A garden swing frame stands on four sloping legs, each made in two lengths for packing. This part is the lower length, from the joint to the lawn. Distances run down its axis from its top end.

- A steel spigot, 46 mm outside, is fixed 70 mm deep in the top end and stands out of it to enter the leg above.
- The ground is reached at 935 mm.
- A cross brace is held at 360 mm by one M8 bolt, square to the plane of the A-frame.
- The buyer's ground anchor takes an M8 bolt within 100 mm of the foot.
- The leg slopes 25° in the A-frame's plane.
- Vertical load at the foot is 533 N, and 800 N in test; the foot may be free to slide.
- It stands outdoors on wet grass.
- 80,000 a year.

The spigot decides the bore. A 50 × 1.8 tube has 46.4 mm inside, which leaves 0.4 mm for an easy fit. With the foot free to slide, the worst bending is at the brace: 800 N × sin 25° × 575 mm = 194 N m. The tube's section modulus is 3,171 mm³, so the stress is 61 MPa and plain S235 is enough.

It is sawn square to 935 mm and drilled, and is powder-coated only after the spigot is welded in. An 8 mm cross hole at 35 mm, half-way down the spigot's seat, gives two plug welds. The 9 mm brace hole at 360 mm runs square to the A-frame's plane, so it sits near the neutral axis and costs little strength. A second 9 mm hole at 885 mm, 50 mm above the end, takes the anchor. The foot stays open so that water runs out.

The model, in FreeCAD:

```python
"""Lower leg."""

import FreeCAD as App
import Part
from FreeCAD import Vector

HOLE = {6: 6.6, 8: 9}  # clearance holes for M6 and M8
TUBE_D = 50
TUBE_WALL = 1.8
SOCKET_END = 130
LEG_L = 935
LEG_LAP = 70
PLUG_D = 8  # holes for the two plug welds that fix each spigot
ANCHOR_UP = 50  # a hole over each foot takes the buyer's ground anchor, without which hard swinging lifts the legs
BRACE_AT = 1425
LEG_PLUG = (LEG_LAP / 2, PLUG_D)
LOWER_LEG_HOLES = [LEG_PLUG, (BRACE_AT - SOCKET_END - LEG_L, HOLE[8]), (LEG_L - ANCHOR_UP, HOLE[8])]

result = Part.makeCylinder(TUBE_D / 2, LEG_L).cut(Part.makeCylinder(TUBE_D / 2 - TUBE_WALL, LEG_L))

for z, d in LOWER_LEG_HOLES:
    drill = Part.makeCylinder(d / 2, TUBE_D + 4, Vector(-TUBE_D / 2 - 2, 0, z), Vector(1, 0, 0))
    result = result.cut(drill)

Part.show(result)
```
